Four of these carry a litter globe in its base, so 120,000 are needed a year.

- Load: up to 120 N each, standing still, when a cat steps on the globe's edge; far less while turning.
- Speed: about 18 rpm, both ways, in short runs a few times a day.
- Pin: fixed, stainless, 5 mm across and 30 mm long. Its axis lies 242.7 mm from the globe's.
- Track: a band of ABS on the globe, radius 227.7 mm, 15.5 mm wide, with 0.6° of moulding draft: its radius shrinks toward the globe's ends. The globe floats 0.5 mm to either side.
- Side walls: 18.8 mm apart at the pin.
- Litter dust and damp reach it, and nobody will oil it.

Dust, no oil and slow turning suit a plain bore of acetal on the steel pin. A ball bearing would only give the dust somewhere to settle.

The distance between pin and track makes the roller 30 mm across. Its tread is 14 mm wide and tapered 0.6°, the same as the track, so that the two can meet along a line and not on one edge. The taper also frees it from the mould.

A solid roller would sink as it cooled. The tread is therefore a rim about 2.8 mm thick on a web of 2.6 mm, round a hub of 10 mm. The hub is 18 mm long and stands out beyond the tread, so only its small faces can rub on the side walls, with 0.8 mm of play in all. The bore is 5.2 mm all through.

The bore has no draft. With 0.6° it would open to 5.58 mm at the far end, so under load the roller would lie on its straight pin with a tilt of 0.6°. The tread would then bear on the edge of its large end and stand 0.14 mm off the track at the other. The bore is therefore moulded on a polished core pin without draft, and a sleeve pushes the roller off it.

The roller also goes in either way round, and the wrong way puts the tread 1.2° off the track, so that it runs on an edge. A raised dot, 3 mm across and 0.3 mm high, therefore marks the web at the tread's small end. That end faces the globe's middle.

The model, in CadQuery:

```python
"""Roller. A tread on a web, drafted like its track; only its hub touches the side walls. z runs along the pin, toward the globe's middle."""

from math import radians, tan
import cadquery as cq

DRAFT = 0.6
SIDES = (1, -1)
ROLLER_D = 30
ROLLER_WIDE = 18
TREAD_WIDE = 14
PIN_D = 5


def turned(points):
    """A body of revolution from its (radius, height) outline."""
    return cq.Workplane("XZ").polyline(points).close().revolve(360, (0, 0), (0, 1))


r, half, tread = ROLLER_D / 2, ROLLER_WIDE / 2, TREAD_WIDE / 2
slope = tan(radians(DRAFT))

roller = (
    turned([(0, -tread), (r + tread * slope, -tread), (r - tread * slope, tread), (0, tread)])
    .edges("%CIRCLE")
    .chamfer(0.5)
)
for side in SIDES:
    roller = roller.cut(turned([(0, side * 1.3), (r - 2.8, side * 1.3), (r - 2.7, side * tread), (0, side * tread)]))
    roller = roller.union(turned([(0, 0), (5.1, 0), (5, side * half), (0, side * half)]))

bore = cq.Workplane("XY").circle((PIN_D + 0.2) / 2).extrude(half, both=True)  # no draft, or the roller would tilt on its pin
roller = roller.cut(bore).edges(cq.selectors.RadiusNthSelector(0)).chamfer(0.5)

# a dot, 0.3 mm proud of the web, marks the end that faces the globe's middle
dot = turned([(0, 0), (1.5, 0), (1.5 - 0.6 * slope, 0.6), (0, 0.6)]).translate((8.6, 0, 1))
roller = roller.union(dot)

result = roller
```
